Along the top of each side panel of a mower runs a stepped ledge on which the hood's stays stand. Seen from the side, with the panel's lower front corner as zero, its upper surface passes through (0, 0), (0, 47), (125, 47), (297, 158) and (795, 184) mm, back and up. The panel is 2 mm steel and closes the ledge's outer edge. Stays are screwed down from above with M6 at 107 and 323 mm back, 24 mm inward from the panel. Their feet reach between 9 and 45 mm inward. Each stay brings about 20 N and constant shaking, and nobody can hold a nut from below. The yearly need is 400, for outdoor use.

The loads are small, so the line of the panel's top sets the shape. A single strip of 2 mm DC01, the panel's own thickness so that they weld well, follows that line with three bends. It is laser-cut flat, holes included.

The strip is 48 mm wide. The widest foot ends 45 mm from the panel, so every foot lies fully on the ledge with 3 mm to spare. The holes sit in the middle of the width, at 24 mm. They are 8.7 mm, for self-clinching M6 nuts pressed in from below, so each stay bolts down from above with one spanner. The front end turns down by 47 mm and closes the panel's front corner.

The part in CadQuery (millimetres):

```python
"""Shoulder. The stepped top of a side panel, on which the hood's stays stand.
The panel's lower front corner lies at y = -510, z = 369; y runs back, z up, and x = 0 is the middle of the strip's width."""

import math
import cadquery as cq

CLINCH_HOLE = 8.7
FRAME_TOP = 367
HOOD_Y = -266
HOOD_Z = 560
HOOD_SLOPE = 3
STAY_Y = (-403, -187)
PANEL_T = 2
SHOULDER_W = 48
SHOULDER_DROP = 36
PANEL_FRONT, PANEL_REAR, PANEL_LOW, LOW_SHOULDER_Z, KNEE_Y = -510, 285, FRAME_TOP + 2, 416, (-385, -213)
TOP = (0, -math.sin(math.radians(HOOD_SLOPE)), math.cos(math.radians(HOOD_SLOPE)))  # square to the hood's top face


def shoulder_z(y):
    """The upper shoulder of a side panel runs parallel to the hood's top."""
    return HOOD_Z + (y - HOOD_Y) * math.tan(math.radians(HOOD_SLOPE)) - SHOULDER_DROP / math.cos(math.radians(HOOD_SLOPE))


SHOULDER = [(PANEL_FRONT, PANEL_LOW), (PANEL_FRONT, LOW_SHOULDER_Z), (KNEE_Y[0], LOW_SHOULDER_Z), (KNEE_Y[1], shoulder_z(KNEE_Y[1])),
            (PANEL_REAR, shoulder_z(PANEL_REAR))]
STAY_SEATS = [cq.Plane((0, STAY_Y[0], LOW_SHOULDER_Z), (1, 0, 0), (0, 0, 1)),
              cq.Plane((0, STAY_Y[1], shoulder_z(STAY_Y[1])), (1, 0, 0), TOP)]


def inner_face(path, t):
    """The corners (y, z) of the sheet's inner face, t to the right of the path."""
    slopes = [math.atan2(b[1] - a[1], b[0] - a[0]) for a, b in zip(path, path[1:])]
    corners = []
    for (y, z), before, after in zip(path, slopes[:1] + slopes, slopes + slopes[-1:]):
        middle, reach = (before + after) / 2, t / math.cos((after - before) / 2)
        corners.append((y + reach * math.sin(middle), z - reach * math.cos(middle)))
    return corners


INNER = inner_face(SHOULDER, PANEL_T)

shoulder = cq.Workplane("YZ").polyline(SHOULDER + INNER[::-1]).close().extrude(SHOULDER_W / 2, both=True)

# each bend has an inside radius of one sheet thickness; the middle one folds the other way
for wide, tight in ((SHOULDER[1], INNER[1]), (INNER[2], SHOULDER[2]), (SHOULDER[3], INNER[3])):
    shoulder = shoulder.edges(cq.selectors.NearestToPointSelector((0, *wide))).fillet(2 * PANEL_T)
    shoulder = shoulder.edges(cq.selectors.NearestToPointSelector((0, *tight))).fillet(PANEL_T)

for seat in STAY_SEATS:
    shoulder = shoulder.cut(cq.Workplane(seat).circle(CLINCH_HOLE / 2).extrude(3 * PANEL_T / 2, both=True))

result = shoulder
```
